This link of a robot arm carries the shoulder drive and, further out, a swivel drive. 200 a year, painted, indoors.

Datum: the shoulder axis (Y) crosses the arm's long axis (Z, toward the elbow).
- Shoulder drive, output toward +Y: gear Ø110; body Ø94 and 29 long behind a mounting face at y = -18.5. Eight M4 screws on Ø102 enter 9 mm, at 30, 60, 120 and 150° either side of a Ø3 pin at x = -50.8, z = 4.4. Its rear reaches y = -76; plugs need 15 mm more.
- Swivel drive, output toward +Z: gear Ø76; body Ø58 and 34 long behind a face at z = 210.1. Eight M3 on Ø70 enter 6.5 mm, spaced the same way from a pin on +Y. Its rear reaches z = 150.
- Rubber lips run on the end faces: Ø120 at y = -5.25, Ø81 at z = 245.5.
- Within 61 mm of the shoulder axis, the space beyond y = -5 belongs to the neighbouring link.
- Wires join the drives inside.
- Peak moment: 204 N m.

Two drives at right angles, with wires between them, call for one hollow bent shell. A cutter cannot reach round the bend, so it is a cored sand casting in A356, machined at both seats.

A barrel of Ø120 holds the shoulder drive. Its dome reaches y = -98, which leaves 18 mm inside at the middle for plugs. From there the shell narrows to a waist about 72 mm wide and comes back onto the long axis as a Ø81 tube.

The wall is 4 mm. A plain 72 mm tube with that wall has a section modulus of 13,800 mm³, so 204 N m gives 15 MPa. Casting, not strength, sets the thickness.

Each drive is screwed to a ledge 14 mm thick, deep enough for the blind M4 threads of 10.5 mm and their drill points. The bores through the ledges centre the drive bodies. Round the swivel's gear only 2.3 mm of wall remains, but it carries no drive load: that enters at the ledge.

The part in build123d (millimetres):

```python
"""Upper arm."""

import math
from bisect import bisect
from functools import cache
from itertools import accumulate
from typing import NamedTuple
from build123d import *

POSE = {1: 0, 2: 85, 3: 0, 4: 114, 5: 0, 6: 113, 7: 2}
LEAD_IN = 0.4  # chamfer on bores, spigots and shaft ends
BOND = 0.05
LINK_GAP, ROLL_GAP = 0.5, 2.4  # between a link's end and the next link, under the band of a pitch joint and of a roll joint
PITCH = {2: 0.4, 2.5: 0.45, 3: 0.5, 4: 0.7, 5: 0.8, 6: 1, 10: 0.75}  # M10 is a fine thread
PIN_L = 8
PIN_SEAT = 2.98
BAND_W = 10.5
RED_W = 6
ARM_BAND_Z = 245.5
TOOL_BAND_Z, TOOL_BAND_W = 178, 18.5
TOOL_RED_T = 2


class Limb(NamedTuple):
    """A barrel round the pitch axis (Y, on its minus side) that flows into an arm along the roll axis (Z)."""
    ring: float  # barrel's radius at the band
    head: float  # and under its dome
    dome: float  # the dome's radius of curvature
    edge: float  # width of the round between dome and barrel
    fillet: float  # width of the blend between barrel and arm
    fade: float  # where the dome's face has run out on the arm
    rows: tuple  # (z, half width, front, back): the arm reaches from y = -front to y = back


WALL = 4
UPPER_ARM = Limb(60, 60, 130, 16, 16, 200, (
    (0, 40, 98, -14), (60, 40, 84, -14), (90, 38, 71, 5), (130, 36, 56, 30), (175, 38, 45, 39), (208, 40.5, 41, 40.5), (230, 40.5, 40.5, 40.5), (ARM_BAND_Z, 40.5, 40.5, 40.5)))
WRIST_BODY = Limb(40.5, 41, 140, 10, 16, 130, (
    (0, 29, 67, -12), (42, 28, 61, -12), (62, 30, 55, 2), (90, 37, 47, 32), (120, 40, 41, 40), (145, 40, 40, 40), (TOOL_BAND_Z, 40, 40, 40)))
SECTIONS, SECTION_STEPS = 54, 20
OVERRUN = 3  # the lofts run past both end faces by this


class Frame(NamedTuple):
    """What drives with one motor diameter share."""
    name: str
    stator_d: float
    stator_bore: float
    winding_h: float
    rotor_bore: float
    housing_d: float
    front_wall: float
    bearing: str
    shaft_d: float
    bearing_d: float
    bearing_w: float
    waves: int  # of the wave spring
    seal_d: float
    seal_w: float
    nose_d: float  # the motor shaft's end, and the seal round it in the output flange
    nose_seal_d: float
    tube_d: float
    brake_d: float
    brake_l: float
    post_r: float
    board_d: float
    plate_t: float  # of the output flange
    sensor_d: float
    sensor_t: float
    sensor_hub_t: float
    sensor_dish_d: float
    window_w: float
    window_r: float
    rim_pcd: float
    rim_screw: tuple
    radial_screw: tuple
    radial_thread_l: float
    amplifier_d: float
    amplifier_post_r: float
    web_t: float  # of the neck that is screwed to the sensor


LARGE_FRAME = Frame("Large", stator_d=85, stator_bore=63, winding_h=5.5, rotor_bore=51, housing_d=94, front_wall=4,
                    bearing="6805", shaft_d=25, bearing_d=37, bearing_w=7, waves=6, seal_d=33, seal_w=4, nose_d=22, nose_seal_d=28, tube_d=16,
                    brake_d=60, brake_l=16, post_r=36, board_d=84, plate_t=4, sensor_d=98, sensor_t=11, sensor_hub_t=7.5, sensor_dish_d=76, window_w=8, window_r=2.2,
                    rim_pcd=88, rim_screw=(5, 16), radial_screw=(5, 16), radial_thread_l=7.3, amplifier_d=72, amplifier_post_r=23, web_t=7)
SLIM_FRAME = Frame("Slim", stator_d=50, stator_bore=35, winding_h=4, rotor_bore=26, housing_d=58, front_wall=3,
                   bearing="6803", shaft_d=17, bearing_d=26, bearing_w=5, waves=4, seal_d=23, seal_w=3, nose_d=15, nose_seal_d=21, tube_d=12,
                   brake_d=38, brake_l=14, post_r=22.5, board_d=57, plate_t=3, sensor_d=66, sensor_t=8, sensor_hub_t=6, sensor_dish_d=50, window_w=6, window_r=1.6,
                   rim_pcd=58, rim_screw=(3, 10), radial_screw=(3, 10), radial_thread_l=5.7, amplifier_d=48, amplifier_post_r=14, web_t=5)
GEAR_EFFICIENCY = 0.75
REAR_FLANGE_T = 5
REAR_SPIGOT_L = 2
TUBE_COLLAR_L = 1
OUTPUT_RING_T = 2
SHIM_T = 0.5
POST_L = 22
READER_T = 3
READ_GAP = 0.5
MOUNT_ANGLES = (30, 60, 120, 150, 210, 240, 300, 330)
MOUNT_PIN_ANGLE = 90


class Drive(NamedTuple):
    """A hat-type strain wave gear unit of the high-torque series, with the motor and the sensor hub that go with it."""
    name: str
    frame: Frame
    size: int
    ratio: int
    average: float  # the gear's limits, N m: without end, and in starting and stopping
    peak: float
    gear_d: float
    gear_pcd: float
    gear_l: float
    ring_h: float
    cup_d: float
    spline_d: float
    spline_w: float
    spline_pcd: float
    gear_screw: float
    tie_l: float
    mount_l: float
    spline_screw_l: float
    flange_t: float
    stack: float
    motor_torque: float
    brake_torque: float
    hub_d: float
    hub_pcd: float
    hub_screw: tuple
    blade_t: float  # the sensor's eight upright blades carry the tilt, and give way to torque
    gauge_web: tuple  # width and thickness of its four flat webs, which torque shears

    @property
    def rated(self):
        return min(self.average, int(self.motor_torque * self.ratio * GEAR_EFFICIENCY))

    @property
    def stack_top(self):
        return -(self.frame.front_wall + 1 + self.frame.winding_h)

    @property
    def winding_end(self):
        return self.stack_top - self.stack - self.frame.winding_h

    @property
    def rear_face(self):
        return self.winding_end - 1.5 - REAR_FLANGE_T

    @property
    def housing_end(self):
        return self.rear_face + REAR_FLANGE_T - REAR_SPIGOT_L

    @property
    def board_z(self):
        return self.rear_face - brake_lug_t(self.frame) - POST_L

    @property
    def track_z(self):
        return self.board_z + READER_T + READ_GAP

    @property
    def shaft_end(self):
        return self.track_z + OUTPUT_RING_T + SHIM_T + TUBE_COLLAR_L + 0.5

    @property
    def sensor_z(self):
        return self.gear_l + self.frame.plate_t + self.gear_screw + 0.5

    @property
    def sensor_face(self):
        return self.sensor_z + self.frame.sensor_t


def brake_lug_t(frame):
    return frame.brake_l + 7 + READ_GAP + READER_T - POST_L


LARGE = Drive("Large", LARGE_FRAME, size=25, ratio=100, average=140, peak=204, gear_d=110, gear_pcd=102, gear_l=34, ring_h=24.5, cup_d=63, spline_d=85, spline_w=9, spline_pcd=77,
              gear_screw=4, tie_l=30, mount_l=40, spline_screw_l=12, flange_t=6.5, stack=13, motor_torque=1.4, brake_torque=1.5, hub_d=57, hub_pcd=46, hub_screw=(6, 16),
              blade_t=1.5, gauge_web=(6, 0.9))
MEDIUM = Drive("Medium", SLIM_FRAME, size=17, ratio=120, average=51, peak=70, gear_d=76, gear_pcd=70, gear_l=26.5, ring_h=19, cup_d=43, spline_d=60, spline_w=7, spline_pcd=54,
               gear_screw=3, tie_l=22, mount_l=30, spline_screw_l=8, flange_t=4.5, stack=20, motor_torque=0.6, brake_torque=0.5, hub_d=36, hub_pcd=28, hub_screw=(5, 12),
               blade_t=2.2, gauge_web=(5, 0.6))
SMALL = Drive("Small", SLIM_FRAME, size=14, ratio=100, average=14, peak=36, gear_d=70, gear_pcd=64, gear_l=23.5, ring_h=16, cup_d=36, spline_d=50, spline_w=6.5, spline_pcd=44,
              gear_screw=3, tie_l=20, mount_l=25, spline_screw_l=8, flange_t=4.5, stack=8, motor_torque=0.25, brake_torque=0.3, hub_d=36, hub_pcd=28, hub_screw=(4, 12),
              blade_t=0.8, gauge_web=(4, 0.4))


class Link(NamedTuple):
    """Carries a pitch drive in its barrel and a roll drive in its arm."""
    limb: Limb
    axis: int  # of the pitch drive
    pitch: Drive
    sunk: float  # the pitch drive's origin behind the middle plane
    roll: Drive
    band_w: float
    step: float  # how far the barrel is turned down under the pitch joint's band, clear of its heel


UPPER_LINK = Link(UPPER_ARM, 2, LARGE, 12, MEDIUM, BAND_W, 5)
WRIST_LINK = Link(WRIST_BODY, 6, SMALL, -3, SMALL, TOOL_BAND_W, 4)
LEDGE_L = 14
POCKET_PLAY = 0.4
KEY_ROOM = 3  # between a sensor's rim and the arm round it, for the key of the drive's mounting screws
SINK_ROOM = 0.7  # keeps the countersink off the shoulder of a band's seat


class Holes(NamedTuple):
    """Like holes, each down the -Z of its place. kind: drill, tap, ream or counterbore; mouth: a countersink's diameter."""
    places: list
    d: float
    depth: float
    kind: str = "drill"
    through: bool = True
    mouth: float = 0


STANDING = (Align.CENTER, Align.CENTER, Align.MIN)
BARREL = Rot(90, 0, 0)  # turns Z into a limb's barrel, and Y along its arm


def circle_of(pcd, angles, z=0, turn=Location()):
    return [Rot(0, 0, angle) * Pos(pcd / 2, 0, z) * turn for angle in angles]


def drill(*patterns):
    for holes in patterns:
        if holes.mouth:
            with Locations(*holes.places):
                CounterSinkHole(holes.d / 2, holes.mouth / 2, holes.depth, 90)
            continue
        with Locations(*[place * Pos(0, 0, -holes.depth) for place in holes.places]):
            Cylinder(holes.d / 2, holes.depth, align=STANDING, mode=Mode.SUBTRACT)
            if holes.kind == "tap" and not holes.through:  # the drill goes deeper
                Cylinder((holes.d - PITCH[holes.d]) / 2, 3 * PITCH[holes.d], align=(Align.CENTER, Align.CENTER, Align.MAX), mode=Mode.SUBTRACT)


def outline(*corners):
    """Half the section of a round piece, as (radius, z), from corners (diameter, z) or (diameter, z, chamfer)."""
    points, result = [(c[0] / 2, c[1]) for c in corners], []
    for k, (p, corner) in enumerate(zip(points, corners)):
        for q in (points[k - 1], points[(k + 1) % len(points)]) if len(corner) > 2 else ():
            result.append(tuple(a + (b - a) * corner[2] / math.dist(p, q) for a, b in zip(p, q)))
        result += [p] * (len(corner) == 2)
    return result


def turn(profile, mode=Mode.ADD, at=Location()):
    with BuildSketch(Plane.XZ) as section:
        with BuildLine():
            Polyline(*profile, close=True)
        make_face()
    revolve(section.sketch.moved(at), Axis.Z.located(at), mode=mode)


def ring(bore, d, z0, z1, edge=None):
    return outline(*[(x, z, edge) if edge and x else (x, z) for x, z in ((bore, z0), (d, z0), (d, z1), (bore, z1))])


def stepped(z, *steps):
    """A stepped bore or shaft from z: (diameter, z where it ends), ..."""
    corners = [(0, z)]
    for d, end in steps:
        corners += [(d, corners[-1][1]), (d, end)]
    return outline(*corners, (0, corners[-1][1]))


def lead_in(d, z, way):
    """The chamfer at the mouth of a bore that goes on from z in that way."""
    return outline((0, z), (d + 2 * LEAD_IN, z), (d - 2 * LEAD_IN, z + 2 * way * LEAD_IN), (0, z + 2 * way * LEAD_IN))


def ease(v, start, end):
    t = min(max((v - start) / (end - start), 0), 1)
    return t * t * (3 - 2 * t)


def blend(a, b, width):
    """The nearer of two faces, with the corner between them rounded over that width."""
    return min(a, b) - max(width - abs(a - b), 0) ** 2 / (4 * width)


@cache
def slopes(rows):
    rates = [[(v - u) / (b[0] - a[0]) for u, v in zip(a, b)] for a, b in zip(rows, rows[1:])]
    level = [0] * len(rows[0])
    return [level, *([2 * p * q / (p + q) if p * q > 0 else 0 for p, q in zip(a, b)] for a, b in zip(rates, rates[1:])), level]


def row_at(rows, z):
    """Half width, front and back at z, on curves through the rows that never overshoot them."""
    k = min(max(bisect(rows, (z,)) - 1, 0), len(rows) - 2)
    step = rows[k + 1][0] - rows[k][0]
    t = min(max((z - rows[k][0]) / step, 0), 1)
    return [a + (b - a) * ease(t, 0, 1) + step * t * (1 - t) * (p * (1 - t) - q * t) for a, b, p, q in zip(rows[k], rows[k + 1], *slopes(rows)[k:k + 2])][1:]


def outside(limb, x, y, z):
    """How far a point lies outside the limb: barrel and arm run together, and the domed face is laid over both."""
    half, front, back = row_at(limb.rows, z)
    run_out = ease(z, limb.head / 2, limb.fade)
    reach = front + 0.7 * half * (1 - run_out)
    arm = math.hypot(x, half * (2 * y + reach - back) / (reach + back), min(z - limb.head / 2, 0)) - half
    barrel = math.hypot(x, z) - limb.ring - (limb.head - limb.ring) * ease(-y, BAND_W, limb.rows[0][2])
    face = (x * x + min(z, 0) ** 2) / (2 * limb.dome) - y - front - limb.edge * run_out
    return -blend(-blend(arm, barrel, 5 + limb.fillet * ease(-y, 0, 0.6 * limb.rows[0][2])), -face, limb.edge)


def crossing(test, within, beyond):
    for _ in range(20):
        middle = (within + beyond) / 2
        within, beyond = (middle, beyond) if test(middle) < 0 else (within, middle)
    return within


def half_section(limb, pivot, tilt):
    """Points on the +X half of the outline, in a plane that swings about X from the band's plane (0) to square across the arm (90)."""
    def spot(x, s):
        return x, OVERRUN - s * math.sin(math.radians(tilt)), pivot - s * math.cos(math.radians(tilt))

    def point(turn):
        s = (near + far) / 2 + (near - far) / 2 * math.cos(turn * math.pi)
        return Vector(spot(crossing(lambda x: outside(limb, *spot(x, s)), 0, 2 * limb.head) if 0 < turn < 1 else 0, s))

    inside = [s for s in range(0 if tilt < 85 else -80, 180, 2) if outside(limb, *spot(0, s)) < 0]
    near, far = (crossing(lambda s: outside(limb, *spot(0, s)), s, s + way) for s, way in ((inside[0], -2), (inside[-1], 2)))
    fine = [point(k / 60) for k in range(61)]
    chords = [b - a for a, b in zip(fine, fine[1:])]
    bends = [a.get_angle(b) for a, b in zip([Vector(1, 0, 0), *chords], [*chords[1:], Vector(-1, 0, 0)])]
    run = [0, *accumulate(math.sqrt(c.length * (c.length + 0.3 * bend)) for c, bend in zip(chords, bends))]  # closer where it turns
    marks = [(bisect(run, s := run[-1] * k / SECTION_STEPS) - 1, s) for k in range(1, SECTION_STEPS)]
    return [fine[0], *(point((i + (s - run[i]) / (run[i + 1] - run[i])) / 60) for i, s in marks), fine[-1]]


@cache
def sections(limb):
    """They fan out round the crook between barrel and arm, and then march along the arm."""
    crook, end = limb.ring + 5, limb.rows[-1][0] + OVERRUN
    stations = [k / SECTIONS for k in range(SECTIONS + 1)]
    return [half_section(limb, crook + (end - crook) * max((t - 0.3) / 0.7, 0) ** 2.4, 90 * blend(t / 0.44, 1, 0.25)) for t in stations]


def inward(limb, p, wall):
    rise = [outside(limb, *(p + step)) - outside(limb, *(p - step)) for step in ((0.5, 0, 0), (0, 0.5, 0), (0, 0, 0.5))]
    return p - Vector(rise).normalized() * wall


@cache
def skin(limb, wall=0):
    """One loft from the pitch joint's ring to the roll joint's; with a wall, the room inside it."""
    outlines = []
    for section in sections(limb):
        points = [inward(limb, p, wall) for p in section]
        first, last = (points[1] - points[0]).length, (points[-1] - points[-2]).length
        outlines.append(Edge.make_spline(points, [(first, 0, 0), (-last, 0, 0)], parameters=list(range(len(points))), scale=False))
    side = Shell.make_loft([Wire([outline]) for outline in outlines]).face()
    ends = [Face(Wire([outline, outline.mirror(Plane.YZ)])) for outline in (outlines[0], outlines[-1])]
    return Solid(Shell([side, side.mirror(Plane.YZ), *ends]))


def arm_end(limb):
    return limb.rows[-1][0]


def arm_d(limb):
    return 2 * limb.rows[-1][1]


def screw_ring(band_w):
    """How far the screws into a roll joint's sensor lie past the link's end: in the middle of the band's seat."""
    return (ROLL_GAP + band_w - SINK_ROOM) / 2


def roll_origin(band_z, band_w, drive):
    return band_z + screw_ring(band_w) - drive.frame.sensor_t / 2 - drive.sensor_z


def link_ledges(link):
    """The ledges that the two drives are screwed to: how deep in the barrel, and where along the arm."""
    return link.sunk + link.pitch.flange_t, roll_origin(arm_end(link.limb), link.band_w, link.roll) - link.roll.flange_t


def link_bores(link):
    """Diameter and end of the gear's pocket and the housing's bore: in the barrel, and in the arm."""
    pockets = link.pitch.gear_d + POCKET_PLAY, max(link.roll.gear_d + POCKET_PLAY, link.roll.frame.sensor_d + 2 * KEY_ROOM)
    return [((pocket, ledge), (drive.frame.housing_d, ledge + inward * (LEDGE_L + 1)))
            for drive, pocket, ledge, inward in zip((link.pitch, link.roll), pockets, link_ledges(link), (1, -1))]


def pitch_seat(link):
    """Every drive is clocked so that, in the packing pose, its sensor's notches stand over its mounting screws."""
    return Pos(0, -link.sunk, 0) * Rot(-90, 0, 0) * Rot(0, 0, 180 - POSE[link.axis])


def roll_seat(link):
    return Pos(0, 0, roll_origin(arm_end(link.limb), link.band_w, link.roll)) * Rot(0, 0, POSE[link.axis + 1])


def ledge_holes(drive, seat):
    thread = drive.mount_l - drive.ring_h - drive.flange_t + 1.5
    return [Holes([seat * p for p in circle_of(drive.gear_pcd, MOUNT_ANGLES, -drive.flange_t)], drive.gear_screw, thread, "tap", False),
            Holes([seat * p for p in circle_of(drive.gear_pcd, [MOUNT_PIN_ANGLE], -drive.flange_t)], PIN_SEAT, PIN_L - 3, "ream", False)]


def trim_ends(limb, end, step):
    """Faces both ends, and cuts the step under the pitch joint's band. On this link the gear's pocket (Ø110.4) takes the whole step (Ø110) away, so the barrel ends at y = -5.25."""
    turn(outline((0, -10), (2 * limb.ring + 4, -10), (2 * limb.ring + 4, BAND_W / 2), (2 * (limb.ring - step), BAND_W / 2),
                 (2 * (limb.ring - step), LINK_GAP / 2), (0, LINK_GAP / 2)), Mode.SUBTRACT, BARREL)
    turn(ring(0, arm_d(limb) + 10, end, end + 10), Mode.SUBTRACT)


def link_room(link):
    barrel_ledge, arm_ledge = link_ledges(link)
    with BuildPart() as room:
        add(skin(link.limb, WALL))
        turn(ring(0, 2 * link.limb.ring - WALL, -10, barrel_ledge + LEDGE_L), Mode.SUBTRACT, BARREL)
        turn(ring(0, arm_d(link.limb) + 20, arm_ledge - LEDGE_L, arm_end(link.limb) + 10), Mode.SUBTRACT)
    return room.part


def spot(at, *point):
    return [round(v, 3) for v in (at * Pos(*point)).position]


link = UPPER_LINK

limb, pitch, roll = link.limb, link.pitch, link.roll
barrel_ledge, arm_ledge = link_ledges(link)
with BuildPart() as casting:
    add(skin(limb))
    trim_ends(limb, arm_end(limb), link.step)
    turn(stepped(0, *link_bores(link)[0]), Mode.SUBTRACT, BARREL)
    turn(stepped(arm_end(limb), *link_bores(link)[1]), Mode.SUBTRACT)
    turn(lead_in(pitch.frame.housing_d, barrel_ledge, 1), Mode.SUBTRACT, BARREL)
    turn(lead_in(roll.frame.housing_d, arm_ledge, -1), Mode.SUBTRACT)
    if link is WRIST_LINK:  # a step that only the wrist's link has
        turn(ring(arm_d(limb) - 2 * TOOL_RED_T - BOND, arm_d(limb) + 4, arm_end(limb) - RED_W, arm_end(limb)), Mode.SUBTRACT)
    drill(*ledge_holes(pitch, pitch_seat(link)), *ledge_holes(roll, roll_seat(link)))
    add(link_room(link), mode=Mode.SUBTRACT)

result = casting.part
```
